- Turns a leaf chain by 180° at the top of a lifting ram, so that the load moves twice as far as the ram.
- Datum: the sheave's axis and its middle plane.
- Chain: 15 mm deep, up to 22 wide, pulled with 7.5 kN. Its two runs hang 120 mm apart, measured at mid-depth.
- Bearing: 6307, 80 mm outside and 21 wide, centred on the middle plane. Its inner ring is fixed to the shaft.
- The load always points down, while sheave and outer ring turn at about 9 rpm.
- A cross bar of the carriage passes 75 mm in front of the axis.
- Life: 200,000 full lifts, with greased chain, indoors.
- 600 a year.

Runs 120 mm apart and a 15 mm deep chain give a track of 105 mm diameter. I make it 24 mm wide, so the chain has at least 1 mm on each side. Flanges of 130 mm keep the chain in and still clear the passing bar by 10 mm.

The sheave carries both runs, 15 kN. Because the outer ring turns under a load that stands still, a loose ring would creep and wear its seat. The bore is therefore 79.97 mm, a press fit. A 72 mm lip holds the bearing on one side and a circlip in an 83.5 mm groove on the other. At that groove 10.75 mm of steel remain under the chain.

Turning suits a round part at this volume. It starts from hollow bar, and seat and track are cut in one chucking so that they run true to each other. The chain's plates rub on the track, so I use 42CrMo4, tempered as sold, and blacken it.

CAD program (CadQuery, mm):

```python
"""Chain sheave."""

import cadquery as cq

CHAIN_R = 60
CHAIN_D = 15
SHEAVE_D = 130
SHEAVE_W = 36

BEARING_W = 21
BEARING_D = 80
SHEAVE_SEAT = BEARING_D - 0.03  # the outer ring turns under a standing load: 80 P7, 0.008 to 0.051 tight

# rim with the chain groove
chain_groove = cq.Workplane("XY").circle(SHEAVE_D).circle(CHAIN_R - CHAIN_D / 2).extrude(12, both=True)
sheave = (
    cq.Workplane("XY")
    .circle(SHEAVE_D / 2)
    .extrude(SHEAVE_W / 2, both=True)
    .cut(chain_groove)
    .edges("%CIRCLE")
    .edges(cq.selectors.RadiusNthSelector(-1))
    .chamfer(1)
)

# bore with the bearing seat, open to the top
bore = cq.Workplane("XY").circle(72 / 2).extrude(SHEAVE_W, both=True)
seat = cq.Workplane("XY").workplane(offset=-BEARING_W / 2).circle(SHEAVE_SEAT / 2).extrude(SHEAVE_W)
sheave = (
    sheave.cut(bore)
    .cut(seat)
    .edges("%CIRCLE")
    .edges(cq.selectors.RadiusNthSelector(0))
    .chamfer(0.5)
)
sheave = (
    sheave.faces(">Z")
    .edges("%CIRCLE")
    .edges(cq.selectors.RadiusNthSelector(0))
    .chamfer(0.5)
)

# retaining ring groove above the bearing
ring_groove = cq.Workplane("XY").workplane(offset=BEARING_W / 2).circle(83.5 / 2).extrude(2.65)

result = sheave.cut(ring_groove)
```
